- The long middle of a drive shaft in a robot's forearm. It turns at 1,610 rpm and carries up to 74 N m.
- Ends: a stub is welded into the front end, with a Ø31.96 spigot 15 mm long. Another is bonded into the rear, 60 long, and must come out again for service. The stubs' shoulders are 2,333 apart.
- Inside: three ball bearings of 32 outside diameter slide in from the rear and steady an inner shaft, which turns at 2,160 rpm.
- Outside: one steady bearing, bore 40, 1,049 from the front end. It is slid on from an end.
- Room: the hollow shaft round it narrows to 44.
- Two Ø5 pins lock the rear stub.
- 120 a year.

Speed decides the section, not torque. At 40 outside and 32 inside, 74 N m makes only 10 MPa of shear. Over its whole length such a tube would whirl near 1,150 rpm, below its running speed, so it needs the steady. The longer part, 1,284 mm, then whirls at about 3,800 as a bare tube. The inner shaft, with its bearings and spacers, nearly doubles the weight and brings that down to about 2,700. The two whirl together, so the faster one sets the margin: 2,700 is a quarter above the inner shaft's 2,160.

The bore has to guide bearings over two metres deep, far too deep for a boring bar that fits a 32 bore. So the tube is bought with a honed bore, in S355 that welds without preheating, and sawn to 2,333.

It is rough-ground, welded to its front stub, straightened, and only then finish-ground to 39.97, which slides through the 40 bearing and leaves 2 mm to the shaft outside.

The pin holes lie 20 and 40 from the rear end, on opposite sides, through one wall each. They are reamed with the stub in place, and the two stay a pair.

The model, in CadQuery:

```python
"""J5 tube."""

import cadquery as cq

FOREARM = 2135
SLIP = 0.04
TIGHT = 0.03
WRIST_DRIVES = {"J4": ((60, 80), 20, 60, 400, 20), "J5": ((-110, 0), 34, 54, 424, 20), "J6": ((60, -80), 34, 46, 450, 14)}  # motor's place
NOSE_Z = 85


def length(steps):
    return sum(step[1] for step in steps)


SPIGOT_L = 15
REAR_SPIGOT_L = 60
J5_TUBE_D = 40 - TIGHT
J5_BORE = 32
J5_REAR_Z = WRIST_DRIVES["J5"][3] - REAR_SPIGOT_L - 70
J5_REAR_PINS = [(20, 0, 20), (-20, 0, 40)]  # reamed through both once the stub is home; here each in its jig
J5_PIN_D = 5
J5_PIN_DEPTH = 12
J5_FRONT_STUB = [(36, 32), (40, 12), (45, 59), (J5_BORE - SLIP, SPIGOT_L)]  # steps of (diameter, length)
J5_FRONT_Z = -FOREARM + NOSE_Z - 32
J5_TUBE_Z = J5_FRONT_Z + length(J5_FRONT_STUB) - SPIGOT_L
J5_TUBE_L = J5_REAR_Z + REAR_SPIGOT_L - J5_TUBE_Z

tube = cq.Workplane("XY").circle(J5_TUBE_D / 2).circle(J5_BORE / 2).extrude(J5_TUBE_L)

for x, y, z in J5_REAR_PINS:
    mouth = cq.Plane(origin=(x, y, z + J5_REAR_Z - J5_TUBE_Z), xDir=(0, 1, 0), normal=(-x, 0, 0))
    tube = tube.cut(cq.Workplane(mouth).circle(J5_PIN_D / 2).extrude(J5_PIN_DEPTH))

result = tube
```
